On each end of a steel carriage, 5 mm balls at 0.2 m/s must turn from the rail's tracks into return holes, round a separate half disc of 5 mm radius and 8 mm height, and grease must reach them and the nut. From the rail's base and middle, the tracks are at ±30.25 mm and the holes at ±17.25 mm, both 23 mm up; a 15 mm screw passes 32 mm up, M3 screws go through at ±23.5 mm, 30.5 mm up, the carriage has 3.1 mm locating holes at ±12.5 mm, 17 mm up, and an M4 nipple comes in at −17.25 mm, 40 mm up. Rubber stops with 10 mm flanges push with 500 N each at ±15 mm, 21 mm up, the channel is 61 mm wide, with its floor 10.5 mm up over the middle 22 mm and rising to 15 mm at the walls, the load plate lies 46 mm up, and 10,000 a year are needed. The carriage's upper seals run on through the cap in dovetail grooves, 6 mm wide at the root and 1.5 mm deep in the carriage's sides, 36.5 mm up. The nut's mouth is 19 mm wide, its plastic ball return ends flush with the carriage's face, in the middle and 18.5 mm up, and a rubber seal on a steel plate covers the cap's outer face.

Ball ways, grease grooves and locating pegs all lie on the face that meets the carriage, so one injection moulding in acetal forms them together. Only the M4 port is tapped afterwards.

The balls turn on a 6.5 mm radius in a 5.3 mm way, which reaches 9.15 mm deep; an 11 mm cap leaves almost 2 mm behind it. A rib reaches into each rail track and scoops the balls out, with a slightly tapered funnel before it.

From a tee beside the port, two grooves of equal length feed the two ball turns, so neither side starves. Narrower spurs, 1 x 0.6 mm, throttle the share for the nut.

Solid plastic this thick would sink, so the cap is cored from the outer side to a 2.5 mm floor. Ribbed bosses stay under the rubber stops. Apart from the two scoops, the cap is 59.8 mm wide, and its top is 45 mm up, inside the channel and below the load plate.

The model, in CadQuery:

```python
"""End cap. y = 0 lies on the block's end."""

import math
import cadquery as cq

AXIS_Z = 32  # the screw's axis
EDGE, BREAK = 0.5, 0.3  # chamfers and lead-ins, and broken edges
PITCH = {2.5: 0.45, 3: 0.5, 4: 0.7, 5: 0.8, 6: 1}
CLEARANCE = {3: 3.4, 4: 4.5, 5: 5.5, 6: 6.6}
FLOOR_Z, FLOOR_FLAT_W, CORNER_Z, CORNER_R = 10.5, 22, 15, 3
ROW_X = 30.25
ROW_Z = 23
TURN_R = 6.5
GUIDE_WAY_D = 5.3  # return holes and turns
PITCH_R = 7.75
PICKUP_ANGLE = 55
BLOCK_W = 60
BLOCK_CHAMFER = 1
BLOCK_GAP = 1.5  # over the rail's floor
NUT_BORE_D = 16
NUT_MOUTH_D = 19
DOVETAIL_W, DOVETAIL_DEEP, DOVETAIL_ANGLE, DOVETAIL_Z = 6, 1.5, 60, 36.5  # holds the upper seal
CAP_T, CAP_H, CAP_W, CAP_BORE_D = 11, 45, 59.8, 16.5
CAP_WALL, CAP_FLOOR, CAP_R, RIB_T, DRAFT = 2, 2.5, 0.7, 1.5, 1  # cored from behind the seal
GATE_D, GATE_DEEP = 3.6, 0.7  # reliefs in the cap for the gate marks of turn guides and nut return
CAP_M = 3
CAP_SCREW_X = 23.5
CAP_SCREW_Z = 30.5
PEG_D = 3
PEG_L = 2.5
PEG_X = 12.5
PEG_Z = 17
SCOOP_D, SCOOP_TIP = 4.5, 4.5  # the rib that lifts the balls out of the rail's track
FUNNEL_D, FUNNEL_ANGLE = 5.5, 4  # leads them to it
TURN_GUIDE_R, TURN_GUIDE_H, TURN_GUIDE_PLAY = 5, 8, 0.1
PORT_M, PORT_Z = 4, 40
PORT_DEEP = 10
GREASE_W, GREASE_DEEP, GREASE_X, GREASE_DROP = 1.5, 1, 13.5, 7.5  # grooves from the port to both ball turns
SPUR_W, SPUR_DEEP = 1, 0.6  # the throttles that give the nut a quarter of the grease
BUMPER_D = 8
BUMPER_BORE_D = 3.5
BUMPER_X = 15
BUMPER_Z = 21
BUMPER_FLANGE_D, BUMPER_FLANGE_T, BUMPER_PLAY = 10, 1, 0.2
RETURN_X = ROW_X - 2 * TURN_R  # the guide's return holes; the grease port lies above one
PICKUP_RUN = PITCH_R * math.tan(math.radians(PICKUP_ANGLE))  # along the tangent to the nut's return hole
NUT_RETURN_Z = AXIS_Z - math.hypot(PITCH_R, PICKUP_RUN)
GREASE_Z = (AXIS_Z + NUT_MOUTH_D / 2 + CAP_H) / 2  # midway between the nut's mouth and the cap's top
SIDES = (-1, 1)
CAP_HOLES = [(s * CAP_SCREW_X, CAP_SCREW_Z) for s in SIDES]
PEGS = [(s * PEG_X, PEG_Z) for s in SIDES]
BUMPERS = [(s * BUMPER_X, BUMPER_Z) for s in SIDES]
ROWS = [(s * ROW_X, ROW_Z) for s in SIDES]
PORT = (-RETURN_X, PORT_Z)


def across(y):
    """The plane across the rail at y; its sketch coordinates are x and z, and it faces -y, toward the block."""
    return cq.Workplane("XZ", origin=(0, y, 0))


def lean(length):
    """How far a drafted wall leans over a length."""
    return length * math.tan(math.radians(DRAFT))


def drafted(sketch, start, end, way=1):
    """A sketch across the rail, extruded from y = start to end; it narrows by the draft, or widens if way is -1."""
    solids = []
    for face in sketch:
        near = face.outerWire()
        far = near.offset2D(-way * lean(abs(end - start)), "intersection")[0]
        far = far.moved(cq.Location((0, 0, start - end)))
        solids.append(cq.Solid.makeLoft([near, far]).moved(across(start).plane.location))
    return cq.Workplane(obj=cq.Compound.makeCompound(solids))


def cones(points, start, end, start_r, end_r):
    """Cones along y, from start to end, at places given by x and z."""
    solids = [
        cq.Solid.makeCone(start_r, end_r, end - start, cq.Vector(x, start, z), cq.Vector(0, 1, 0))
        for x, z in points
    ]
    return cq.Workplane(obj=cq.Compound.makeCompound(solids))


def channel_outline(width, gap, top, corner):
    """The outline of what runs in the rail: gap above its floor, with chamfered top corners."""
    half = [(FLOOR_FLAT_W / 2, FLOOR_Z + gap), (width / 2, CORNER_Z + gap), (width / 2, top - corner), (width / 2 - corner, top)]
    points = [*half, *[(-x, z) for x, z in reversed(half)], half[0]]
    return cq.Sketch().polygon(points).vertices(">>Y[1]").fillet(CORNER_R).reset()


def dovetail():
    """The half outline of the upper seal's root, from the block's side inward."""
    neck = DOVETAIL_W / 2 - DOVETAIL_DEEP / math.tan(math.radians(DOVETAIL_ANGLE))
    return [(0, neck), (-DOVETAIL_DEEP, DOVETAIL_W / 2)]


def dovetail_slots():
    """The closed outlines of the slots on both sides."""
    half = [(BLOCK_W / 2 + x, z) for x, z in [(1, dovetail()[0][1]), *dovetail()]]
    slot = [(x, DOVETAIL_Z + z) for x, z in half] + [(x, DOVETAIL_Z - z) for x, z in reversed(half)]
    slot.append(slot[0])
    return [[(s * x, z) for x, z in slot] for s in SIDES]


def half_wheel(radius, height):
    """Half a disc about z on the +y side, thinner toward its rim for draft."""
    rim = height / 2 - lean(radius)
    return (
        cq.Workplane("XZ")
        .polyline([(0, -height / 2), (radius, -rim), (radius, rim), (0, height / 2)])
        .close()
        .revolve(180, (0, 0, 0), (0, 1, 0))
    )


def grease_runs():
    """The grooves' middle lines: the feed to a tee, and from there one branch to each ball turn. The near one loops round the port, which makes both equally long."""
    tee, low = (-GREASE_X, GREASE_Z), GREASE_Z - GREASE_DROP
    loop_x = 2 * GREASE_X - GREASE_DROP * (1 - math.sqrt(0.5))
    near, far = ([(s * GREASE_X, low), (s * GREASE_X, AXIS_Z), (s * RETURN_X, ROW_Z)] for s in SIDES)
    return [[PORT, (-GREASE_X, PORT_Z), tee], [tee, (-loop_x, GREASE_Z), (-loop_x, low), *near], [tee, (GREASE_X - GREASE_DROP, GREASE_Z), *far]]


def groove(start, end):
    """A straight piece of a grease groove."""
    (x0, z0), (x1, z1) = start, end
    length, angle = math.hypot(x1 - x0, z1 - z0), math.degrees(math.atan2(z1 - z0, x1 - x0))
    return (
        cq.Workplane("XZ", origin=((x0 + x1) / 2, 0, (z0 + z1) / 2))
        .slot2D(length + GREASE_W, GREASE_W, angle)
        .extrude(-GREASE_DEEP)
    )


def cap_ways():
    """What is sunk into an end cap from the block's side: ball turns with their funnels, seats of the turn guides, gate reliefs and grease grooves."""
    way_r = GUIDE_WAY_D / 2
    turn = (
        cq.Workplane("XZ")
        .moveTo(TURN_R, -way_r)
        .threePointArc((TURN_R + way_r, 0), (TURN_R, way_r))
        .lineTo(0, way_r + lean(TURN_R))
        .lineTo(0, -way_r - lean(TURN_R))
        .close()
        .revolve(180, (0, 0, 0), (0, 1, 0))
        .union(half_wheel(TURN_GUIDE_R + TURN_GUIDE_PLAY, TURN_GUIDE_H + 2 * TURN_GUIDE_PLAY))
        .union(half_wheel(GATE_D / 2, TURN_GUIDE_H + 2 * GATE_DEEP))
    )
    left, right = (turn.translate((s * (ROW_X - TURN_R), 0, ROW_Z)) for s in SIDES)
    funnel_r = FUNNEL_D / 2 + SCOOP_TIP * math.tan(math.radians(FUNNEL_ANGLE))
    ways = (
        left.union(right)
        .union(cones(ROWS, 0, SCOOP_TIP, funnel_r, FUNNEL_D / 2))
        .union(cones([(0, NUT_RETURN_Z)], 0, GATE_DEEP, GATE_D / 2 + GATE_DEEP, GATE_D / 2))
    )
    for run in grease_runs():
        for start, end in zip(run, run[1:]):
            ways = ways.union(groove(start, end))
    # a spur from each branch into the nut's mouth
    axis = (0, 0, AXIS_Z)
    nut = cq.Workplane("XZ", origin=axis).circle(NUT_BORE_D / 2).extrude(-SPUR_DEEP)
    spurs = cq.Workplane("XZ", origin=axis).rect(2 * GREASE_X, SPUR_W).extrude(-SPUR_DEEP).cut(nut)
    return ways.union(spurs)


def cap_coring():
    """The pockets behind the seal that keep an end cap's walls even; a ribbed, hollow boss carries each bumper."""
    boss, side = CLEARANCE[CAP_M] / 2 + CAP_WALL, BLOCK_W / 2 - DOVETAIL_DEEP - CAP_WALL
    boss_top = CAP_SCREW_Z + boss
    boss_h = boss_top - ROW_Z + TURN_GUIDE_H / 2
    pockets = (
        channel_outline(CAP_W, BLOCK_GAP + RIB_T, CAP_H - CAP_WALL, BLOCK_CHAMFER)
        .rect(2 * side, 2 * CAP_H, mode="i")
        .push([(s * (CAP_SCREW_X + boss), boss_top - boss_h / 2) for s in SIDES])
        .rect(4 * boss, boss_h, mode="s")
        .reset()
        .push([(0, AXIS_Z)])
        .circle(CAP_BORE_D / 2 + CAP_WALL, mode="s")
        .reset()
        .push([(0, AXIS_Z + CAP_H / 2)])
        .rect(CAP_BORE_D / 2, CAP_H, mode="s")
        .reset()
        .push([PORT])
        .rect(PORT_M + 2 * CAP_WALL, PORT_M + 2 * CAP_WALL, mode="s")
        .reset()
        .clean()
    )
    ribs = (
        cq.Sketch()
        .push(BUMPERS)
        .rect(BUMPER_FLANGE_D + CAP_WALL, RIB_T)
        .reset()
        .push([(x, z + BUMPER_FLANGE_D / 2 - BUMPER_Z / 2) for x, z in BUMPERS])
        .rect(RIB_T, BUMPER_Z)
        .reset()
        .push(BUMPERS)
        .circle(BUMPER_D / 2)
        .reset()
        .clean()
    )
    bore_r = BUMPER_BORE_D / 2
    coring = (
        drafted(pockets, CAP_T, CAP_FLOOR)
        .edges("not >Y")
        .fillet(CAP_R)
        .cut(drafted(ribs, CAP_T, 0, -1))
        .union(cones(BUMPERS, CAP_FLOOR, CAP_T, bore_r - lean(CAP_T - CAP_FLOOR), bore_r))
    )
    housings = [half_wheel(CAP_T - EDGE, GUIDE_WAY_D + 2 * RIB_T), half_wheel(TURN_GUIDE_R + RIB_T, TURN_GUIDE_H + 2 * RIB_T)]
    for s in SIDES:
        for housing in housings:
            coring = coring.cut(housing.translate((s * (ROW_X - TURN_R), 0, ROW_Z)))
    return coring


outline = channel_outline(CAP_W, BLOCK_GAP, CAP_H, BLOCK_CHAMFER)
for slot in dovetail_slots():
    outline = outline.polygon(slot, mode="s")

bore_r, scoop_r, screw_r = CAP_BORE_D / 2, SCOOP_D / 2, CLEARANCE[CAP_M] / 2
cap = (
    drafted(outline, 0, CAP_T)
    .cut(cones([(0, AXIS_Z)], 0, CAP_T, bore_r, bore_r + lean(CAP_T)))
    .union(cones(ROWS, SCOOP_TIP, CAP_T, scoop_r, scoop_r - lean(CAP_T - SCOOP_TIP)))
    .cut(cap_ways())
    .cut(cap_coring())
    .cut(across(CAP_T).pushPoints(BUMPERS).circle((BUMPER_FLANGE_D + BUMPER_PLAY) / 2).extrude(BUMPER_FLANGE_T))
    .cut(cones(CAP_HOLES, 0, CAP_T, screw_r, screw_r + lean(CAP_T)))
    .cut(across(CAP_T).pushPoints([PORT]).circle((PORT_M - PITCH[PORT_M]) / 2).extrude(CAP_T))
    .cut(across(CAP_T).pushPoints([PORT]).circle(PORT_M / 2).extrude(PORT_DEEP))
    .union(across(0).pushPoints(PEGS).circle(PEG_D / 2).extrude(PEG_L))
    .edges("<Y")
    .chamfer(BREAK)
)

result = cap
```
